Three radial pins hold a prosthetic hand on its wrist; we need 450 a year. All radii are from the wrist's axis. Each pin slides in a body with a 3 mm bore from radius 8.5 to 11 mm and a 4.5 mm bore from there to 19.95 mm. A spring of 4.2 mm outside and 3.2 mm inside stands on the step at 11 mm, is 4.7 mm long when locked, and pushes the pin outward against a cam ring. The ring's pockets have floors at 20.3 mm (locked, about 2 mm wide), 21.8 mm (turning) and 23.1 mm (released). Inside, the hand's steel shank has a radius of 8.47 mm, a groove 3.15 mm wide with its floor at 7.3 mm, 3 mm holes in that floor, and a connector at 5 mm. Locked, the pin stands in a hole; turning, in the groove only; released, clear of the shank. One pin alone may have to carry a pull of 223 N, in a greased but unsealed joint.

The three ring positions fix the length. At 14.4 mm the inner end stands at radius 5.9 mm locked, 0.9 mm short of the connector; at 7.4 mm turning, just out of the hole; and at 8.7 mm released, 0.2 mm clear of the shank.

The shank is 2.95 mm thick, for a sliding fit in the 3 mm bore and room inside the spring. With 223 N on one pin, shear is 223 / 6.8 = 33 MPa, so wear matters more than strength. Quenched and tempered 42CrMo4, nickel-plated, suits both.

A 4.4 mm head gives the spring its shoulder. It is 4.6 mm long, so that 1.4 mm of its cylinder is still guided when the pin is fully out. Its outer end tapers over 1.1 mm to a 1.6 mm flat that fits the locked pocket's floor. Every diameter is concentric, so the pin is turned from bar.

The model, in CadQuery:

```python
"""Lock pin. Drawn along z from the wrist's axis outward."""

import cadquery as cq

LEAD_IN = 0.3
END_PLAY = 0.05
RING_BORE = 40
LOCKED_LIFT = 0.3  # how far the ring, at its locked angle, lets the lock pins out beyond its bore
LOCK_PIN_D = 3
LOCK_TIP_R = 5.9
LOCK_HEAD_D = 4.5
LOCK_HEAD_L = 4.6
LOCK_NOSE_D = 1.6
LOCK_CONE = 1.1

LOCK_PIN_R, LOCK_HEAD_R, LOCK_NOSE = (LOCK_PIN_D - END_PLAY) / 2, LOCK_HEAD_D / 2 - END_PLAY, RING_BORE / 2 + LOCKED_LIFT
LOCK_PIN_RIM = [(LOCK_PIN_R - LEAD_IN, LOCK_TIP_R), (LOCK_PIN_R, LOCK_TIP_R + LEAD_IN), (LOCK_PIN_R, LOCK_NOSE - LOCK_HEAD_L), (LOCK_HEAD_R, LOCK_NOSE - LOCK_HEAD_L),
                (LOCK_HEAD_R, LOCK_NOSE - LOCK_CONE), (LOCK_NOSE_D / 2, LOCK_NOSE)]

pin = (
    cq.Workplane("XZ")
    .polyline([(0, LOCK_TIP_R), *LOCK_PIN_RIM, (0, LOCK_NOSE)])
    .close()
    .revolve(360, (0, 0, 0), (0, 1, 0))
)

result = pin
```
